- Stands on a flat plate and carries the upright spindle of a sample carousel. Heights are from the plate's top.
- The plate is 16 mm thick, with a 30 mm hole on the spindle's axis.
- Two 6001 bearings (12 × 28 × 8) belong in it. The spindle's journals put their lower faces at 12 and 48 mm; a loose spacer sleeve lies between them.
- The spindle's flange, 36 mm across, turns above 62.5 mm.
- A sensor with its nut and, nearer still, the straight edge of the loading head's foot leave a radius of 31 mm free at the plate.
- Worst load: a hand presses with 200 N on the carousel, 85 mm from the axis.
- The carousel's holes must keep their place over a drop hole.
- Quantity: 150 a year.

The hand makes 17 N m. Bearing centres 36 mm apart turn this into 470 N on each, so what counts is that both seats share one axis. I bore them in one chucking: a straight 28 mm M7 bore from the top down to a shoulder at 12 mm. Bearing, spacer and bearing go in from above, and a circlip in a groove at 56 mm closes the stack.

The body is 36 mm across and 60 mm high, which clears the spindle's flange by 2.5 mm. Its wall is 4 mm, and 3.3 mm at the groove. At the lower seat the 17 N m give 6 MPa, so 6061 is ample, and it is anodised.

A spigot of 29.95 mm, 3 mm long, centres it in the plate. The flange is 60 mm across, inside the free radius, and 8 mm thick, with four M4 screws on a 48 mm circle. The hand tips it over the flange's edge with 200 N × 55 mm = 11 N m, so the far pair sees about 110 N each.

The part in CadQuery (millimetres):

```python
"""Bearing housing. Seats 28 M7 for two 6001 bearings, and a DIN 472 groove"""

import cadquery as cq

CLEAR = {3: 3.4, 4: 4.5, 5: 5.5, 6: 6.6, 8: 9}  # ISO 273 clearance holes

HOUSING_D, HOUSING_H, BEARINGS_Z = 36, 60, (12, 48)


def turned(*profile):
    """A body of revolution about z through (diameter, z) corners."""
    half = cq.Workplane("XZ").polyline([(d / 2, z) for d, z in profile]).close()
    return half.revolve(360, (0, 0, 0), (0, 1, 0))


def groove(d, bottom, z0, z1):
    """Corners of a groove in a diameter d, for a turned profile."""
    return (d, z0), (bottom, z0), (bottom, z1), (d, z1)


low, high = BEARINGS_Z
housing = turned(
    (24, -3), (28.95, -3), (29.95, -2.5), (29.95, 0),
    (60, 0), (60, 8), (HOUSING_D, 8), (HOUSING_D, HOUSING_H),
    (29, HOUSING_H), (28, HOUSING_H - 0.5),
    *groove(28, 29.4, high + 9.3, high + 8),
    (28, low), (24, low),
)
housing_screws = cq.Workplane("XY").polarArray(24, 45, 360, 4).circle(CLEAR[4] / 2).extrude(8)

result = housing.cut(housing_screws)
```
